A drone's spray tank is filled from an open bucket, so its mouth must be at least 90 mm wide and must carry a screw cap that seals against pesticide; 500 are needed a year. The tank is HDPE, 3 mm thick, with a 110 mm hole in a flat top 126 mm wide. The cap has a right-hand trapezoidal thread of 10 mm pitch, 118.5 mm at its root and 113.5 mm at its crest, its skirt hangs 24 mm below the sealing face, and its foam ring, 104 to 113.9 mm across and 3 mm thick, is to be squeezed by 0.9 mm.

The joint to the tank decides the material. HDPE can be spin-welded to HDPE, which gives a tight seam without screws or sealant. At 500 a year I turn and thread the neck from thick-walled pipe in one chucking, which saves a threaded mould.

A 109.9 mm spigot, 3 mm deep, centres it in the tank's hole, and a 122 mm flange rests on top. The neck rises 29 mm, so the cap's skirt stays 3 mm clear of the flange.

The bore is 104 mm. Between it and the thread's root a wall of about 4.4 mm remains, and its flat end is the face for the foam ring.

The thread is 118 mm across and 2.5 mm deep, which leaves play for a dirty cap. Its crest narrows by 0.4 mm toward the mouth so that the cap starts easily, and a plain relief 7 mm long lies under the thread.

CAD program (CadQuery, mm):

```python
"""Filler neck."""

import math
import cadquery as cq

TANK_WALL = 3
NOSE_TOP = 411
NECK_D = 118
NECK_TOP = 440
NECK_BORE = 104
NECK_HOLE, NECK_FLANGE, NECK_FLANGE_T, SPIN_PLAY = 110, 122, 2, 0.1
NECK_PITCH = 10
THREAD_DEPTH = 2.5
THREAD_TIP = 4.6
THREAD_ANGLE = 30
THREAD_RELIEF = 7
NECK_TAPER = 0.4  # the crest narrows toward the mouth, so that the cap starts easily
NECK_ROOT = NECK_D - 2 * THREAD_DEPTH


def tan(angle):
    return math.tan(math.radians(angle))


def turned(profile):
    """A solid of revolution about z, from (radius, z) corners."""
    return cq.Workplane("XZ").polyline(profile).close().revolve(360, (0, 0, 0), (0, 1, 0))


def thread_groove(root, crest, z, turns):
    """Turns of a right-hand groove that runs from its root's diameter out past the crest's. It begins on +x, with its middle at z."""
    flank = THREAD_TIP / 2 + (THREAD_DEPTH + 0.5) * tan(THREAD_ANGLE / 2)
    mouth = crest / 2 + math.copysign(0.5, crest - root)
    helix = cq.Wire.makeHelix(NECK_PITCH, NECK_PITCH, root / 2)
    turn = (
        cq.Workplane("XZ")
        .polyline([(root / 2, -THREAD_TIP / 2), (mouth, -flank), (mouth, flank), (root / 2, THREAD_TIP / 2)])
        .close()
        .sweep(cq.Workplane(obj=helix), isFrenet=True)
    )
    return [turn.translate((0, 0, z + n * NECK_PITCH)) for n in range(turns)]


bore, spigot, r, root, top = NECK_BORE / 2, (NECK_HOLE - SPIN_PLAY) / 2, NECK_D / 2, NECK_ROOT / 2 - 0.05, NECK_TOP - NOSE_TOP
neck = turned([(bore, -TANK_WALL), (spigot, -TANK_WALL), (spigot, 0), (NECK_FLANGE / 2, 0), (NECK_FLANGE / 2, NECK_FLANGE_T), (root, NECK_FLANGE_T),
               (root, NECK_FLANGE_T + THREAD_RELIEF), (r, NECK_FLANGE_T + THREAD_RELIEF + THREAD_DEPTH), (r - NECK_TAPER / 2, top - THREAD_DEPTH), (root, top), (bore, top)])

# the thread stops short of the flange
above_flange = cq.Workplane("XY", origin=(0, 0, NECK_FLANGE_T + 1)).box(2 * NECK_D, 2 * NECK_D, NECK_D, centered=(True, True, False))
for groove in thread_groove(NECK_ROOT, NECK_D, top - 3 * NECK_PITCH, 4):
    neck = neck.cut(groove.intersect(above_flange))

result = neck
```
